- The axle carries the cable pulley of a powered elbow brace from one side only.
- Distances run outward from the face of the aluminium cheek that holds it.
- The cheek is 9 mm thick with a 10 mm hole. On the wearer's side a 13.5 mm counterbore is 1.5 mm deep, and nothing may stand out of it.
- Thrust washer, 10.2 mm bore: 0 to 1 mm. Pulley: 1 to 18 mm. Second washer: 18 to 19 mm. End play: 0.1 mm.
- The pulley's needle bearing, 10 x 14 x 15 mm, lies from 2 to 17 mm and has no inner ring.
- A standard 10 x 1 mm shaft circlip holds the stack.
- Worst load: 1,060 N from a wire at 14 mm, when someone forces the elbow.
- The joint swings through 135 degrees.
- 5 wanted each year.

Without an inner ring, the needles roll on the axle itself, so its surface has to be as hard as a bearing race. A through-hard pin would be less tough under a knock; 16MnCr5 gives a 60 HRC case, 0.5 mm deep, over a tough core.

The wire bends it by 1,060 N x 14 mm = 14.8 N m at the cheek. On a solid 10 mm section that is 150 MPa.

It is turned with stock, hardened, then ground between 2 mm centre holes to 9.995 mm on the journal and 10.03 mm on the press seat. The seat goes through the cheek from the wearer's side until a 13 mm head, 1.4 mm thick, stops it 0.1 mm below the surface. The wire's pull can't work it outward past that head.

The circlip groove is 9.6 mm in diameter and 1.1 mm wide, starting at 19 mm, with a 0.9 mm land beyond. A 7 mm nose outside it carries the outer centre hole. Both centre holes open at 60 degrees, 3 mm across the mouth and 0.87 mm deep in the cone, to match a grinder's centre. A 90 degree mouth would be 30 degrees too wide, and the centre would bear only on an edge.

The model, in OpenSCAD:

```openscad
// Elbow axle.

$fn = 96;
eps = 0.01;

LEAD = 0.3;
PULLEY_X = 5;
PULLEY_W = 12;
THRUST_WASHER = [17, 10.2, 1];
END_PLAY = 0.1;
// DIN 471, 10 x 1
CIRCLIP_T = 1;
CIRCLIP_GROOVE = 9.6;
CIRCLIP_SLOT = 1.1;
CIRCLIP_LAND = 0.9;
BAR_T = 5;
CHEEK_T = 9;
// the journal is case-hardened, and ground to h6; centres open at 60 degrees
AXLE_D = 9.995;
AXLE_NOSE = 7;
AXLE_TIP = -3;
CENTRE_HOLE = [2, 3, 0.5, sqrt(3)];  // diameter, depth, lead, steep
// it is solid, and pressed through the cheek from the wearer's side
AXLE_PRESS = 10.03;
AXLE_HEAD = 13;
AXLE_HEAD_T = 1.4;
AXLE_SINK = 1.5;
HUB_TOP = PULLEY_W + BAR_T;
CHEEK_X = PULLEY_X + HUB_TOP + THRUST_WASHER[2];
THRUST_X = [PULLEY_X - THRUST_WASHER[2], PULLEY_X + HUB_TOP];
CIRCLIP_X = THRUST_X[0] - END_PLAY - CIRCLIP_T;

// A hole down from the origin, with a lead-in at its mouth, steep times as deep as it is wide.
module hole(d, depth, lead, steep) {
    rotate_extrude()
        polygon([
            [0, -depth],
            [d / 2, -depth],
            [d / 2, -lead * steep],
            [d / 2 + lead + eps / steep, eps],
            [0, eps]
        ]);
}

module make_ring(outside, bore, length) {
    difference() {
        cylinder(d = outside, h = length);
        translate([0, 0, -eps])
            cylinder(d = bore, h = length + 2 * eps);
    }
}

AXLE_LAND = CIRCLIP_X - CIRCLIP_LAND;
AXLE_SHOULDER = CHEEK_X + CHEEK_T - AXLE_SINK;

// From its nose to its head; the cheek's face toward the pulley is at z = 23, and outward is -z.
module axle_profile() {
    nose = AXLE_NOSE / 2;
    journal = AXLE_D / 2;
    seat = AXLE_PRESS / 2;
    end = AXLE_SHOULDER + AXLE_HEAD_T;
    polygon([
        [0, AXLE_TIP],
        [nose - 1, AXLE_TIP],
        [nose, AXLE_TIP + 2],
        [nose, AXLE_LAND],
        [journal - LEAD, AXLE_LAND],
        [journal, AXLE_LAND + LEAD],
        [journal, CHEEK_X],
        [seat, CHEEK_X + LEAD],
        [seat, AXLE_SHOULDER],
        [AXLE_HEAD / 2, AXLE_SHOULDER],
        [AXLE_HEAD / 2, end],
        [0, end]
    ]);
}

module centre_hole() {
    hole(CENTRE_HOLE[0], CENTRE_HOLE[1], CENTRE_HOLE[2], CENTRE_HOLE[3]);
}

module axle() {
    difference() {
        rotate_extrude()
            axle_profile();
        translate([0, 0, CIRCLIP_X])
            make_ring(AXLE_HEAD, CIRCLIP_GROOVE, CIRCLIP_SLOT);
        translate([0, 0, AXLE_TIP])
            rotate([180, 0, 0])
                centre_hole();
        translate([0, 0, AXLE_SHOULDER + AXLE_HEAD_T])
            centre_hole();
    }
}

axle();
```
